Please design the bar that locks a lift-off hatch on a tugger's deck. It is screwed under the latch's sliding block and catches the ledge on both sides of the hatch.

All heights are below the hatch's top face, and positions are from its centre.
- Block: underside at 22, two M3 threads at 12 left and right. It slides 16 between locked and open.
- Ledge: underside at 4, opening 334 from left to right.
- Notches in the ledge: 29 wide, 349 overall, opposite the block's open position. The bar leaves through them.
- Hatch ribs: reach down to 16.
- Battery: top at 35.

Someone may tug at the locked hatch with 150 N. There are two hatches on each vehicle, so 400 bars a year.

The bar has to pass below the ribs at 16 yet catch a ledge at 4, so it is a strip with both ends turned up. It is 344 long, which puts each 4 mm end wholly under the ledge. The ends stand 21.5 high and stop 0.5 short of the ledge. At 25 wide it clears the notches by 2 on each side, and when locked, 14 of its width lies behind the notch.

A 150 N tug puts 75 N on each end, 158 from the screw: 11.9 N m. Through the 3.4 mm screw hole, 21.6 x 4 remains, and the stress is 206 MPa. S235 would be almost at yield, so I take S355. A thicker bar would come closer to the battery.

It is laser-cut and folded twice, at an inside radius of 7.5, nearly twice the thickness. Zinc plating suits a sliding part better than paint.

The part in CadQuery (millimetres):

```python
"""Latch bar. z runs up from its underside, which lies 26 below the hatch's top face; x runs the way it slides open, from the middle of its width."""

import cadquery as cq

SKIN = 2
LATCH_DROP = 22
BAR_W, BAR_T, BAR_HALF, BAR_R = 25, 4, 172, 7.5  # latch bar
BAR_H = LATCH_DROP + BAR_T - 2 * SKIN - 0.5
CLEAR = {3: 3.4, 4: 4.5, 5: 5.5, 6: 6.6, 8: 9, 10: 11, 12: 13.5}
BAR_HOLES = [(0, y) for y in (-12, 12)]


def block(length, z0, z1, radius):
    """A block across the bar's width, with its two lower edges rounded."""
    return (
        cq.Workplane("XY", origin=(0, 0, z0))
        .box(BAR_W, length, z1 - z0, centered=(True, True, False))
        .edges("|X and <Z")
        .fillet(radius)
    )


def make_latch_bar():  # its turned-up ends hook under the ledge
    return (
        block(2 * BAR_HALF, 0, BAR_H, BAR_R + BAR_T)
        .cut(block(2 * (BAR_HALF - BAR_T), BAR_T, BAR_H, BAR_R))
        .copyWorkplane(cq.Workplane("XY", origin=(0, 0, BAR_T)))
        .pushPoints(BAR_HOLES)
        .hole(CLEAR[3], BAR_T)
    )


result = make_latch_bar()
```
